This is the body of a water-cooled milling spindle, 200 a year. Heights run from its nose end; a cap closes it at 155.5 mm.

On the axis it holds:
- front bearing carrier: 54 mm, from 8.5 to 45 mm; 68 mm flange below, six M3 on 60 mm
- front cover: 68.5 mm, from -1.5 to 4.5 mm, below that flange and on the same six M3
- stator: 53.08 mm, from 62 to 108 mm
- rear carrier: 34 mm, from 127 to 140 mm; three M3 on 42.5 mm

The cap has a 49.9 mm spigot, four M4 on 60 x 60 mm, and water ports 31.5 mm either side of the axis. A 3 mm pin, 28 mm in front of the axis and 15 mm to one side, stands 3 mm out of the body, so the cap seats one way only.

The flat back fits two plates, centred at 88.5 mm: four M6 on 50 x 100 mm with 5 mm dowels 80 mm apart; or M5 from the front, leaning inwards 25 degrees, 47 mm across, rows 80 mm apart.

Cutting puts 289 N on the front carrier, 89 N on the rear. Remove 200 W with 1.5 l/min of glycol at 3 bar, with no seal between water and stator. Room: 85 x 90 mm. No casting tools.

Sawn 6061-T6 bar needs no casting tool and conducts heat well. It is milled, bored and anodised, and the seats are honed.

Round the stator the water runs in 5 mm drillings in the solid wall, so no seal parts the two. Two loops, at 73.5 and 96.5 mm, run along one side, across the back and along the other side, level with the stator. With 3 mm of metal on both sides of each side leg, the width is 53 + 2 × 11 = 75 mm. The feeds lean 15 degrees and meet the lower loop 82 × tan 15° = 22 mm in front of the axis, so the water passes the stator's full middle. Six drilling mouths are reamed to 6 mm for plugs.

The 54, 53 and 34 mm seats step down toward the rear, so one clamping reaches all three. Behind the stator a 51 mm bore leaves a 1 mm shoulder as its stop. At 140 °C the 53 mm seat opens by 53 × 23.6e-6 × 120 = 0.15 mm, which clears the stator's 0.08 mm interference.

CAD program (CadQuery, mm):

```python
"""Housing."""

import math
import cadquery as cq

WIDTH, HEIGHT, BACK_PAD = 75, 155.5, 3  # square but for the pad
HALF = WIDTH / 2
BACK = HALF + BACK_PAD  # axis to the mounting face
FACET_TOP, FACET_FOOT = 4.5, 11  # tapered facets on the front corners
CORNER_Z = 25.5  # where the facets on the back corners begin
CONE_D, CONE_ANGLE = 70, 33
MOUNT_X, MOUNT_Z, MOUNT_PITCH, MOUNT_ANGLE = 10.5, 48.5, 80, 25  # slanted bolt holes
MOUNT_D, MOUNT_RECESS = 5.5, 10  # for M5 ISO 4762, into a plate tapped at the same slant
MOUNT_SEAT = 18  # middle of the mouth to the bolt's seat
TRIM, TRIM_DEPTH = 0.8, 0.6  # each mouth's feather edge is cut back to a land
TRIM_W, TRIM_FLANK, TRIM_TIP = 8.6, 10, 2.6  # width and radii of that cut
PAD_ACROSS, PAD_ALONG, PAD_TAP, PAD_DRILL = 50, 100, 12, 15  # four M6 square to the mounting face, for a plain Z plate
DOWEL_D, DOWEL_DEPTH = 5, 8  # H7 for ISO 8734 dowels
SIDE_PITCH, SIDE_Z, SIDE_TAP, SIDE_DRILL = 35, 7.5, 4.5, 6  # accessory holes
CHAMBER_D, WALL_Z, ROOM_Z, ROOM_D = 51, 127, 140, 50  # motor chamber, rear wall, wiring room
WINDOW_CIRCLE, WINDOW_W, WINDOW_ARC = 44, 5, 40  # two windows for the leads in that wall
PHASE_ANGLE, SENSOR_ANGLE, EARTH_ANGLE = 128, 232, 10
KEY_PLACE = (-28, 15)
KEY_D = 3
KEY_L = 8
KEY_PROUD = 3
COOLANT_D, FEED_Y, FEED_LEAN = 5, 31.5, 15
LOOP_R, OVERRUN = 32, 4  # axis to each leg of a loop; how far a drilling runs past the middle of the next
PLUG_D = 6
PLUG_SEAT = 3.6
TAP_DRILL = {3: 2.5, 4: 3.3, 5: 4.2, 6: 5}
TAP_DEPTH, DRILL_DEPTH = 9, 11
FRONT_CIRCLE, FRONT_SCREWS = 60, 6
REAR_CIRCLE, REAR_ANGLES = 42.5, (75, 180, 285)
GLAND = 1.15
COOLANT_SEAL_D = 9
RAMP, RAMP_L = 1, 1.2  # lead-in for an O-ring, a carrier or a bearing: on the diameter, long
COVER_D, COVER_PROUD = 68.5, 1.5
COVER_T = 6
CARRIER_D = 54
FLANGE_T = 4
CARRIER_Z = COVER_T - COVER_PROUD
RECESS_Z = CARRIER_Z + FLANGE_T
STACK_Z, STACK_H = 62, 46
STATOR_D = 53
CUP_D = 34
CAP_SCREW_PITCH = 60
SIDES = (-1, 1)
MOUNT_ROWS = (MOUNT_Z, MOUNT_Z + MOUNT_PITCH)
FACETS = [cq.Plane((FACET_FOOT - HALF, s * HALF, 0), normal=(-1, s, (FACET_TOP - FACET_FOOT) / HEIGHT)) for s in SIDES]
FACETS += [cq.Plane((BACK, s * HALF, CORNER_Z), normal=(1, s, -1)) for s in SIDES]
SLANT = math.radians(MOUNT_ANGLE)
MOUNT_MOUTHS = [cq.Plane((MOUNT_X, s * HALF, z), normal=(-math.cos(SLANT), s * math.sin(SLANT), 0))
                for s in SIDES for z in MOUNT_ROWS]
TRIM_X = MOUNT_X + MOUNT_RECESS / 2 / math.sin(SLANT) + TRIM
PAD_HOLES = [(s * PAD_ACROSS / 2, MOUNT_Z + (MOUNT_PITCH + k * PAD_ALONG) / 2) for s in SIDES for k in SIDES]
LOOP_LEVELS = (STACK_Z + STACK_H / 4, STACK_Z + 3 * STACK_H / 4)
LEAN = math.radians(FEED_LEAN)
FEED_UP = (math.sin(LEAN), 0, math.cos(LEAN))
FEED_DEPTH = (HEIGHT - LOOP_LEVELS[0]) / math.cos(LEAN) + OVERRUN


def polar(circle, angle):
    return circle / 2 * math.cos(math.radians(angle)), circle / 2 * math.sin(math.radians(angle))


REAR_SCREWS = [polar(REAR_CIRCLE, angle) for angle in REAR_ANGLES]
EARTH_POINTS = [polar(REAR_CIRCLE, s * EARTH_ANGLE) for s in SIDES]  # one for the connector's lead, one for the cap's
HOUSING_BORE = [
    (COVER_D + 0.2, 0), (COVER_D + 0.2, RECESS_Z), (CARRIER_D + RAMP, RECESS_Z), (CARRIER_D, RECESS_Z + RAMP_L),
    (CARRIER_D, STACK_Z - 3), (STATOR_D, STACK_Z - 1),
    (STATOR_D, STACK_Z + STACK_H), (CHAMBER_D, STACK_Z + STACK_H), (CHAMBER_D, WALL_Z),
    (CUP_D + 2 * 0.3, WALL_Z), (CUP_D, WALL_Z + 0.3), (CUP_D, ROOM_Z - 0.5), (CUP_D + 2 * 0.5, ROOM_Z),
    (ROOM_D, ROOM_Z), (ROOM_D, HEIGHT - RAMP_L), (ROOM_D + RAMP, HEIGHT)]


def turned(section):
    return cq.Workplane("XZ").polyline([(d / 2, z) for d, z in section]).close().revolve(360, (0, 0, 0), (0, 1, 0))


def bored(body, mouths, size, depth):
    """Plain flat-bottomed holes, down from the mouths."""
    return body.cut(mouths.circle(size / 2).extrude(-depth))


def tapped(body, mouths, size, thread=TAP_DEPTH, drilled=DRILL_DEPTH):
    """Blind tapped holes at the mouths."""
    return bored(bored(body, mouths, size, thread), mouths, TAP_DRILL[size], drilled)


def reamed(body, mouths, size, depth):
    """Blind reamed holes at the mouths."""
    return bored(bored(body, mouths, size, depth), mouths, size - 0.2, depth + 1)


def trim_outline(mouth):
    """An oval with its tip at the origin."""
    offset = TRIM_FLANK - TRIM_W / 2
    middle = math.sqrt((TRIM_FLANK - TRIM_TIP) ** 2 - offset ** 2)
    ratio = TRIM_FLANK / (TRIM_FLANK - TRIM_TIP)
    x, y, tip = middle * ratio, offset * (ratio - 1), middle + TRIM_TIP
    return (
        mouth.center(-tip, 0)
        .moveTo(-x, y)
        .threePointArc((0, TRIM_W / 2), (x, y))
        .threePointArc((tip, 0), (x, -y))
        .threePointArc((0, -TRIM_W / 2), (-x, -y))
        .threePointArc((-tip, 0), (-x, y))
        .close()
    )


def window(angle):
    """A curved slot through the rear wall."""
    start, end = angle - WINDOW_ARC / 2, angle + WINDOW_ARC / 2
    inner, outer = WINDOW_CIRCLE - WINDOW_W, WINDOW_CIRCLE + WINDOW_W
    return (
        cq.Workplane("XY", origin=(0, 0, WALL_Z))
        .moveTo(*polar(inner, start))
        .threePointArc(polar(inner, angle), polar(inner, end))
        .tangentArcPoint(polar(outer, end), relative=False)
        .threePointArc(polar(outer, angle), polar(outer, start))
        .tangentArcPoint(polar(inner, start), relative=False)
        .close()
        .extrude(ROOM_Z - WALL_Z)
    )


top = cq.Workplane("XY", origin=(0, 0, HEIGHT))
back = cq.Workplane("YZ", origin=(BACK, 0, 0))

housing = (
    cq.Workplane("XY")
    .center(BACK_PAD / 2, 0)
    .box(WIDTH + BACK_PAD, WIDTH, HEIGHT, centered=(True, True, False))
    .edges(">Z").edges(">X")
    .chamfer(BACK_PAD)
)
for facet in FACETS:
    housing = housing.cut(cq.Workplane(facet).rect(4 * HEIGHT, 4 * HEIGHT).extrude(HEIGHT))
rise = (WIDTH - CONE_D / 2) * math.tan(math.radians(CONE_ANGLE))
housing = housing.cut(turned([(CONE_D, 0), (2 * WIDTH, 0), (2 * WIDTH, rise)]))
housing = housing.cut(turned([(0, 0), *HOUSING_BORE, (0, HEIGHT)]))

for s in SIDES:
    feed = cq.Workplane(cq.Plane((0, s * FEED_Y, HEIGHT), normal=FEED_UP))
    housing = bored(housing, feed, COOLANT_D, FEED_DEPTH)
housing = bored(housing, top.pushPoints([(0, s * FEED_Y) for s in SIDES]), COOLANT_SEAL_D, GLAND)
for z in LOOP_LEVELS:
    legs = back.pushPoints([(s * LOOP_R, z) for s in SIDES])
    housing = bored(housing, legs, COOLANT_D, BACK + (HEIGHT - z) * math.tan(LEAN) + OVERRUN)
    housing = reamed(housing, legs, PLUG_D, PLUG_SEAT)
    link = cq.Workplane(cq.Plane((LOOP_R, HALF, z), normal=(0, 1, 0)))
    housing = bored(housing, link, COOLANT_D, HALF + LOOP_R + 0.5)
    housing = reamed(housing, link, PLUG_D, PLUG_SEAT)

housing = tapped(housing, back.pushPoints(PAD_HOLES), 6, PAD_TAP, PAD_DRILL)
for mouth in MOUNT_MOUTHS:
    seat = cq.Workplane(mouth).workplane(offset=-MOUNT_SEAT)
    housing = housing.cut(seat.circle(MOUNT_RECESS / 2).extrude(HALF))
    housing = bored(housing, seat, MOUNT_D, HALF)
for s in SIDES:
    for z in MOUNT_ROWS:
        land = cq.Workplane(cq.Plane((TRIM_X, s * HALF, z), (1, 0, 0), (0, s, 0)))
        housing = housing.cut(trim_outline(land).extrude(-TRIM_DEPTH))
housing = reamed(housing, back.pushPoints([(0, z) for z in MOUNT_ROWS]), DOWEL_D, DOWEL_DEPTH)
for s in SIDES:
    side = cq.Workplane(cq.Plane((0, s * HALF, SIDE_Z), (1, 0, 0), (0, s, 0)))
    housing = tapped(housing, side.pushPoints([(x * SIDE_PITCH / 2, 0) for x in SIDES]), 3, SIDE_TAP, SIDE_DRILL)

recess = cq.Workplane(cq.Plane((0, 0, RECESS_Z), (1, 0, 0), (0, 0, -1)))
housing = tapped(housing, recess.polarArray(FRONT_CIRCLE / 2, 0, 360, FRONT_SCREWS), 3)
room = cq.Workplane("XY", origin=(0, 0, ROOM_Z))
housing = tapped(housing, room.pushPoints(REAR_SCREWS + EARTH_POINTS), 3)
for angle in (PHASE_ANGLE, SENSOR_ANGLE):
    housing = housing.cut(window(angle))
housing = reamed(housing, top.pushPoints([KEY_PLACE]), KEY_D, KEY_L - KEY_PROUD)
housing = tapped(housing, top.rarray(CAP_SCREW_PITCH, CAP_SCREW_PITCH, 2, 2), 4)

result = housing
```
